- Holds one end of a hydraulic cylinder's pin in a grapple jaw's lug, and locks the pin.
- Measured along the pin from the middle of the cylinder's eye:
  - the eye is 50 mm wide, so its face is at 25 mm
  - the lug is 15.9 mm thick, from 50.6 to 66.5 mm, and the boss is welded into it
  - the pin is 40 mm nominal and ends at 66 mm, with a 2 mm chamfer
  - an M8 bolt crosses the pin at 36 mm
- Load: 43 kN across the pin, from either side.
- The eye may float sideways by up to 2 mm each way.
- Needed: 1,200 a year, for outdoor use.

The lug stands 25.6 mm away from the eye, and a pin crossing that gap unsupported would bend badly. So the boss reaches inward from the lug and ends 1.5 mm from the eye. It is 40 mm long and flush with the lug's outer face. It also keeps the eye central.

The bearing pressure is 43,000/(40 × 36.5) = 29 MPa after the end chamfers of boss and pin, which is modest for S355. The outside is 57.15 mm, leaving a wall of 8.6 mm.

A 9 mm hole crosses the boss 9.5 mm from its inner end. There the lock bolt lies about 10 mm clear of the lug, and its head and nut sit outside the boss where a spanner reaches them.

It is turned from hollow bar and cross-drilled. The 40 mm bore is finished after welding, in line with the boss on the opposite lug.

CAD program (build123d, mm):

```python
"""Lug boss. z = 0 is its inner end, 26.5 mm from the middle of the cylinder's eye; z runs outward along the pin."""

from build123d import *

TINE_T = 19.05
EAR_T = 15.88
CHAMFER = 1
TINE_PITCH = 210
INNER_Y = TINE_PITCH / 2
LUG_T, LINK_GAP = EAR_T, 29  # the lug's thickness, and the gap from it to the jaw's next plate outward
LINK_Y = INNER_Y - (TINE_T + LINK_GAP) / 2
LUG_Y = LINK_Y - (LINK_GAP + LUG_T) / 2
RAM_PIN_D = 40
RAM_BOLT_Y = 36
RAM_BOLT_HOLE = 9
LUG_BOSS_D, LUG_BOSS_L = 57.15, 40
LUG_BOSS_Y = LUG_Y + LUG_T / 2 - LUG_BOSS_L
UP = (Align.CENTER, Align.CENTER, Align.MIN)
outside = LUG_BOSS_D
inside = RAM_PIN_D
length = LUG_BOSS_L
edge = CHAMFER
cross_hole = (RAM_BOLT_Y - LUG_BOSS_Y, RAM_BOLT_HOLE)

with BuildPart() as part:
    Cylinder(outside / 2, length, align=UP)
    Hole(inside / 2)
    if edge:
        chamfer(part.edges().filter_by(GeomType.CIRCLE), edge)
    if cross_hole:
        with Locations(Plane.XZ * Pos(0, cross_hole[0])):
            Hole(cross_hole[1] / 2)

result = part.part
```
